Between the crank and the rotor of a hand-driven generator runs a second arbor, with a pinion and a belt pulley that must turn together. It does about 360 turns a minute.

All stations are from the front bar's inner face, backwards:
- Both bars are oiled brass, 8 mm thick, reamed 6; the back bar's inner face is at 89.5.
- Pinion: bore 8, hub from 0.2 to 14, cross pin 2.5 at 11.
- Pulley: bore 8, from 15 to 27, cross pin 2.5 at 24.
- Both wheels go on from the front, pulley first.
- End float 0.2 at each end; the ends stay inside the bars.
- Behind the pulley a radius of 9 mm is free, between a tray above and the legs of a magnet.
- Worst torque 0.63 N m, from a 40 N push on the crank.
- One in each of 200 machines a year.

Both wheels have 8 mm bores and go on from one side, so a single 7.96 mm seat runs from station 0.2 to 27. There the body steps up to 9 mm: a 0.5 mm shoulder is enough to place the pulley before its pin is driven.

The journals are 5.96 mm, 0.04 under the reamed bores, and end 0.2 mm inside the bars' outer faces. The steps at 0.2 and 89.3 give the end float asked for.

Strength isn't the issue. 0.63 N m on the 7.96 mm seat is about 6 MPa of shear before the notch of the pin holes. Those two holes are 2.5 mm, drilled in a jig, and spring pins take up any small mismatch with the hubs.

I choose free-cutting steel, turned from both ends in a collet and nickelled: it runs well in brass, and the plating guards it where the oil doesn't reach.

The part in CadQuery (millimetres):

```python
"""Pinion arbor."""

import cadquery as cq

CASE_W = 130
WALL = 12
INNER_Y = CASE_W / 2 - WALL
PLAY, FLOAT = 0.04, 0.2  # taken off a shaft's diameter; end float at each shoulder
SHIM_T = 0.5  # room between frame and front wall, filled by a shim ring that is stuck on the bar
BAR_T = 8
FRAME_Y, FRONT_Y = INNER_Y - BAR_T, SHIM_T + BAR_T - INNER_Y  # inner faces of the back and the front bar
JOURNAL_D = 6
SEAT_D = 8
ARBOR_D = 9
HUB_L = 6
PIN_D = 2.5
PULLEY_W = 6
SPAN = FRAME_Y - FRONT_Y
GEAR_END, BELT_AT = 14, 18
PULLEY_END = BELT_AT + PULLEY_W / 2 + HUB_L
GEAR_PIN = GEAR_END - HUB_L / 2
PULLEY_PIN = PULLEY_END - HUB_L / 2

front, back, ends = FLOAT, SPAN - FLOAT, BAR_T - FLOAT

arbor = (
    cq.Workplane("XY", origin=(0, 0, -ends))
    .circle((JOURNAL_D - PLAY) / 2)
    .extrude(front + ends)
    .faces(">Z")
    .workplane()
    .circle((SEAT_D - PLAY) / 2)
    .extrude(PULLEY_END - front)
    .faces(">Z")
    .workplane()
    .circle(ARBOR_D / 2)
    .extrude(back - PULLEY_END)
    .faces(">Z")
    .workplane()
    .circle((JOURNAL_D - PLAY) / 2)
    .extrude(SPAN + ends - back)
    .faces("<Z or >Z")
    .edges()
    .chamfer(0.4)
)

cross_holes = (
    cq.Workplane("YZ")
    .pushPoints([(0, GEAR_PIN), (0, PULLEY_PIN)])
    .circle(PIN_D / 2)
    .extrude(ARBOR_D, both=True)
)

result = arbor.cut(cross_holes)
```
